Background: two lifting wedges must move 10 mm together along +y, pushed by one small motor in vacuum. x is from the middle, y from the motor's centre, z from the plate.

- Wedges: inner faces at x ±40, to be held there within ±0.015 mm; tops at z 6.5, with M2 threads at x ±42.75, y -2.8 and 1.8; front ends at y -5.
- Motor: 24 x 16 mm, 4.5 mm high. Its sprung tip pushes up at z 5 and drives with 4 N.
- Runner for the tip: ceramic, 14 x 8 x 1.5 mm, centred at x 0, y -5, bonded above the tip.
- Springs: two strips, 7 mm wide, pull with 0.6 N each towards -y along x ±45.75, at z 4.
- A 3 mm stop pin at x 34, y -0.5 reaches into the plate.
- Room: up to z 14, back to y 5.
- Bake 80 °C; 20 a year.

The yoke is a bridge over the motor, milled from aluminium in one piece. Its legs stand between the wedges. Their outer faces, gauged to ±0.015 mm at x ±40, set the wedges' spacing, and a 2.5 mm plate above is screwed down on the wedge tops.

Between the legs 54 mm is open for the motor and its lead. The tip pushes up in this span, where the plate alone would bend 0.004 mm for each newton. A rib, 60 mm long and 3 mm high, brings this down to 0.0004 mm.

A tongue 10 mm wide carries the runner forward of the wedges, so the tip stays on it over the whole 10 mm. Two noses reach forward at the sides; the spring strips lie flat on them, each held by one M2 screw. The stop pin is pressed into the right leg. The underside clears the plate by 0.5 mm.

The part in FreeCAD (millimetres):

```python
"""Yoke. The motor's centre is at y -39 here, so each y is 39 less than in the brief; x and z are the same."""

import math

import FreeCAD as App
import Part
from FreeCAD import Vector

CLEAR = {2: 2.4, 3: 3.4, 4: 4.5, 6: 6.6}
PRESS = 0.02
RAIL_W = 5.5
RAIL_H = 6
GAP = 1
FLOAT = 0.5
STOP_PIN = 3
DRIVE_H = FLOAT + RAIL_H
LIFT_GUIDE = 46
POST_X = 40
COIL_D = 11.9
BAND_T = 0.2
BAND_SCREW = (-52, 4)
WEDGE_X = LIFT_GUIDE - (GAP + RAIL_W) / 2
WEDGE_FRONT = -44
WEDGE_SEAT = DRIVE_H
WEDGE_IN = WEDGE_X - RAIL_W / 2
YOKE_W, YOKE_T, YOKE_SCREWS, TONGUE_W, TONGUE_Y = 9, 2.5, (-41.8, -37.2), 10, -51
NOSE_X = 38.5
NOSE_Y = -56
LEG_X = 27
YOKE_X = POST_X + COIL_D / 2 - BAND_T
WEDGE_STOP = (34, -39.5)
YOKE_BACK = WEDGE_FRONT + YOKE_W
YOKE_OUTLINE = [(TONGUE_W / 2, TONGUE_Y, 2), (TONGUE_W / 2, WEDGE_FRONT, 3), (NOSE_X, WEDGE_FRONT, 3), (NOSE_X, NOSE_Y, 1),
                (YOKE_X, NOSE_Y, 1), (YOKE_X, YOKE_BACK, 1)]
YOKE_RIB_L, YOKE_RIB_H = 60, 3  # against the push of the motor's tip
WEDGE_POCKET = [(WEDGE_IN, WEDGE_FRONT - 2, 1.75), (YOKE_X + 8, WEDGE_FRONT - 2, 0), (YOKE_X + 8, YOKE_BACK + 8, 0), (WEDGE_IN, YOKE_BACK + 8, 0)]


def both_halves(right, left=None):
    return right + [(-x, y, r) for x, y, r in reversed(left or right)]


YOKE_HOLES = [(s * WEDGE_X, y) for s in (-1, 1) for y in YOKE_SCREWS]


def rounded(corners, z):
    """Makes a face at height z from square corners (x, y, radius)."""
    points = [Vector(x, y, z) for x, y, r in corners]
    arcs = []
    for i, p in enumerate(points):
        r = corners[i][2]
        u = (points[i - 1] - p).normalize()
        v = (points[(i + 1) % len(points)] - p).normalize()
        arcs.append((p + u * r, p + (u + v) * (r * (1 - math.sqrt(0.5))), p + v * r))
    edges = []
    for i, (start, middle, end) in enumerate(arcs):
        edges.append(Part.LineSegment(arcs[i - 1][2], start).toShape())
        if corners[i][2]:
            edges.append(Part.Arc(start, middle, end).toShape())
    return Part.Face(Part.Wire(edges))


def bore(d, depth, point, way):
    """A hole into the face at point that looks that way."""
    return Part.makeCylinder(d / 2, depth, point, way * -1)


top = WEDGE_SEAT + YOKE_T
up = Vector(0, 0, 1)

yoke = rounded(both_halves(YOKE_OUTLINE), FLOAT).extrude(up * (top - FLOAT))
motor = Part.makeBox(2 * LEG_X, -4 * NOSE_Y, WEDGE_SEAT, Vector(-LEG_X, 2 * NOSE_Y, 0))  # room for the motor between the legs
pocket = rounded(WEDGE_POCKET, 0).extrude(up * WEDGE_SEAT)
yoke = yoke.cut([motor, pocket, pocket.mirror(Vector(0, 0, 0), Vector(1, 0, 0))])

rib = Part.makeBox(YOKE_RIB_L, YOKE_W, YOKE_RIB_H, Vector(-YOKE_RIB_L / 2, YOKE_BACK - YOKE_W, top))
yoke = yoke.fuse(rib).removeSplitter()

holes = [bore(CLEAR[2], YOKE_T, Vector(x, y, top), up) for x, y in YOKE_HOLES]
holes.append(bore(STOP_PIN - PRESS, top, Vector(*WEDGE_STOP, top), up))
for s in (-1, 1):
    holes.append(bore(2, YOKE_X - NOSE_X, Vector(s * YOKE_X, *BAND_SCREW), Vector(s, 0, 0)))

result = yoke.cut(holes).removeSplitter()
Part.show(result)
```
